Driven rotor for an oil-flooded screw air end, 10 bar at most. The male has four lobes over 105 mm, 300° right-hand wrap and runs at 2890 rpm; this one turns at 1927 with 1.5 N·m. Axes lie 56 mm apart, in 70 mm bores. One rack cuts both rotors. Its flanks, from the pitch line, are Bézier curves with poles (−10, 0) (−9.3, 4) (−7, 11.6) (−4, 12.6) (0, 12.6) and (0, 12.6) (10, 12.6) (16.6, 6.7) (18.6, 0). In mm from the discharge face, the chamber ends at 105.3. Bearings of 20 bore sit at −14 to −28, −30 to −58 (the thrust pair, kept by an M20 x 1 nut 9 wide) and 117 to 131. Oil reaches the 25.16 rear neck bore at −7. Position, play, runout and heat take up to 0.095 from the tip gap; the end gap is to be 0.05. 400 a year.

The speeds stand as 4 to 6, so this rotor has six lobes and 300 × 4/6 = 200° of wrap, the other way round. C45 bar is turned and ground to 69.8 mm at the tips; then the flutes are milled on five axes, the journals ground and the rotor balanced.

In a 70 mm bore the tips keep 0.10 mm, just over the 0.095 mm that errors can take. The body is 105 mm long: 0.05 mm stays free at the discharge end and 0.25 mm at the inlet. The flanks are set back 0.05 mm to leave room for oil.

The 25 mm necks give the bearings a shoulder. A groove in the rear neck, 4 mm wide and 1.5 deep, leads the oil round it. Even if the rear roller bearing took 10 bar over the whole 70 x 105 mm, the 22 mm core there would see 7350 N × 16 mm / 1045 mm³ = 113 MPa.

The part in build123d (millimetres):

```python
"""Female rotor."""

import math
from build123d import *

HOME = Location()
ROTOR_D, ROTOR_L, ROTOR_CENTRES, MALE_LOBES, FEMALE_LOBES, MALE_WRAP = 70, 105, 56, 4, 6, 300
TRAIL_FLANK, LEAD_FLANK = [(-10, 0), (-9.3, 4), (-7, 11.6), (-4, 12.6), (0, 12.6)], [(0, 12.6), (10, 12.6), (16.6, 6.7), (18.6, 0)]  # of the generating rack
FEMALE_ADDENDUM, FLANK_GAP, END_GAP, JOURNAL_FIT = 1.4, 0.05, 0.05, 0.015
TIP_GAP = 0.1
TIP_D = ROTOR_D - 2 * TIP_GAP
REAR_BEARING_Z = -14
FRONT_BEARING_Z = 117
SHIM_T = 2
LOCK_NUT_W = 9
FEMALE_BEARING = (20, 47, 14)
NECK_STEP = 5
REAR_FEED_Z = -7


def rounded_path(points, radii, closed=False):
    """Lines from point to point, with an arc at each corner that has a radius."""
    points, corners = [Vector(p) for p in points], []
    for k, (p, radius) in enumerate(zip(points, radii)):
        if not radius:
            corners.append((p, None, p))
            continue
        back, on = (points[k - 1] - p).normalized(), (points[(k + 1) % len(points)] - p).normalized()
        half = math.acos(back.dot(on)) / 2
        leg = radius / math.tan(half)
        corners.append((p + back * leg, p + (back + on).normalized() * (radius / math.sin(half) - radius), p + on * leg))
    edges = []
    for k, (start, middle, end) in enumerate(corners):
        if middle is not None:
            edges.append(Edge.make_three_point_arc(start, middle, end))
        following = corners[(k + 1) % len(corners)][0]
        if (closed or k < len(corners) - 1) and (following - end).length > 1e-6:
            edges.append(Edge.make_line(end, following))
    return edges


def outline(points):
    """A closed outline in XY from (x, y) or (x, y, corner radius)."""
    return Wire(rounded_path([p[:2] for p in points], [p[2] if len(p) > 2 else 0 for p in points], closed=True))


def circle(x, y, d):
    return Wire.make_circle(d / 2, Plane((x, y, 0)))


def revolved(profile, mode=Mode.ADD, place=HOME):
    """Revolves a closed profile of (r, z) or (r, z, corner radius) about z."""
    add(place * Solid.revolve(Plane.XZ * Face(outline(profile)), 360, Axis.Z), mode=mode)


def threaded_end(size, tip, shoulder):
    """The points of a turned thread from its chamfer to the end of its relief, which is two pitches wide (DIN 76)."""
    r, pitch, sign = size[0] / 2, size[1], math.copysign(1, shoulder - tip)
    root, relief = r - 0.75 * pitch, shoulder - 2 * pitch * sign
    return [(root, tip), (r, tip + 0.75 * pitch * sign), (r, relief), (root, relief), (root, shoulder)]


def rotor_section(lobes):
    """Both rotors are generated by one rack: a steep trailing flank, which keeps the blow hole small, a long leading one and a land. The tips are ground round."""
    radius, side = ROTOR_CENTRES * lobes / (MALE_LOBES + FEMALE_LOBES), 1 if lobes == MALE_LOBES else -1
    start, end, dip = LEAD_FLANK[-1][0], TRAIL_FLANK[0][0] + 2 * math.pi * radius / lobes, 4 * FEMALE_ADDENDUM / 3
    rack = [Edge.make_bezier(*poles) for poles in (TRAIL_FLANK, LEAD_FLANK, [(start, 0), (start + 0.3 * dip, -dip), (end - 0.175 * dip, -dip), (end, 0)])]

    def generated(curve, t, lobe):
        p, along = curve @ t, curve % t
        shift = p.X + p.Y * along.Y / along.X  # where the rack stands when this point cuts
        p += Vector(along.Y, -along.X) * side * FLANK_GAP
        p = Vector(radius + side * p.Y, p.X - shift).rotate(Axis.Z, math.degrees(shift / radius) + 360 * lobe / lobes)
        return Vector(side * p.X, p.Y)

    flanks = [[generated(curve, k / 20, lobe) for k in range(20)] for lobe in range(lobes) for curve in rack]
    profile = Face(Wire([Edge.make_spline([*flank, following[0]]) for flank, following in zip(flanks, flanks[1:] + flanks[:1])]))
    return (profile & Face(circle(0, 0, TIP_D))).face()


def rotor_stack(bearing):
    """Rear faces of the roller bearing, the shims, the pair of thrust bearings and the shaft."""
    roller = REAR_BEARING_Z - bearing[2]
    thrust = roller - SHIM_T - 2 * bearing[2]
    return roller, roller - SHIM_T, thrust, thrust - LOCK_NUT_W


def rotor(lobes, wrap, bearing, pitch, front_end):
    """The groove in the rear neck leads the oil round it, and on to the bearings through the neck's gap."""
    r, neck, (*_, thrust, end) = (bearing[0] + JOURNAL_FIT) / 2, (bearing[0] + NECK_STEP) / 2, rotor_stack(bearing)
    oil_groove = [(neck, REAR_FEED_Z - 2), (neck - 1.5, REAR_FEED_Z - 2), (neck - 1.5, REAR_FEED_Z + 2), (neck, REAR_FEED_Z + 2)]
    add(Pos(0, 0, END_GAP) * Solid.extrude_linear_with_rotation(rotor_section(lobes), (0, 0, 0), (0, 0, ROTOR_L), wrap))
    revolved([(0, end), *threaded_end((bearing[0], pitch), end, thrust + pitch), (r, thrust + pitch), *wheel_relief(r, REAR_BEARING_Z, -1), (neck, REAR_BEARING_Z), *oil_groove,
              (neck, FRONT_BEARING_Z), *wheel_relief(r, FRONT_BEARING_Z, 1)[::-1], *front_end])


def wheel_relief(r, shoulder, side):
    """The points of the undercut in which a ground journal ends."""
    return [(r, shoulder + 2 * side), (r - 0.3, shoulder + 2 * side), (r - 0.3, shoulder)]


r, end = (FEMALE_BEARING[0] + JOURNAL_FIT) / 2, FRONT_BEARING_Z + FEMALE_BEARING[2] + 2
with BuildPart() as female_rotor:
    rotor(FEMALE_LOBES, -MALE_WRAP * MALE_LOBES / FEMALE_LOBES, FEMALE_BEARING, 1, [(r, end - 1), (r - 1, end), (0, end)])

result = female_rotor.part
```
